A small roller carries the upper run of a track chain. Each end of its fixed shaft lies in an open notch of an upright steel stand and has to be clamped there. Design the piece between bolt and stand: two per unit, 600 a year.

From the shaft's axis: the notch is 25.4 wide, round below and open at the top, and the stand reaches only 6 above the axis. The shaft is 25 in diameter and ends 1 mm inside the stand's outer face. It has an M12 thread in its end. The bolt has a 35 mm shank and a 2.5 mm washer of 24 under its head, and is tightened to 80 N m, about 33 kN. At least 12 mm of thread must engage. Outdoors, mud and stones.

An ordinary washer would dish into the notch, so this one is a thick disc: 48 in diameter and 16 thick, drilled 13.5 and parted from S355 bar.

Inside its chamfer, the diameter gives it about 10 mm of stand to bear on beside the notch. Because the shaft ends 1 mm short, the disc bears on the stand and not on the shaft.

As a strip across the notch, each half of the 33 kN acts on a lever of about 12 mm. The section beside the hole is 34.5 x 16, which gives roughly 130 MPa. At half the thickness it would be four times as much, well over yield.

Of the 35 mm bolt, 15.5 mm is left in the shaft's thread. The rims are chamfered by 1.5 mm, and both faces are alike, so it cannot be fitted wrongly.

The part in CadQuery (millimetres):

```python
"""Carrier washer."""

import cadquery as cq

M12_HOLE = 13.5
CARRIER_WASHER_D = 48
CARRIER_WASHER_T = 16

washer = (
    cq.Workplane("XY")
    .circle(CARRIER_WASHER_D / 2)
    .extrude(CARRIER_WASHER_T)
    .edges("%CIRCLE")
    .chamfer(1.5)
    .faces(">Z")
    .workplane()
    .hole(M12_HOLE)
)

result = washer
```
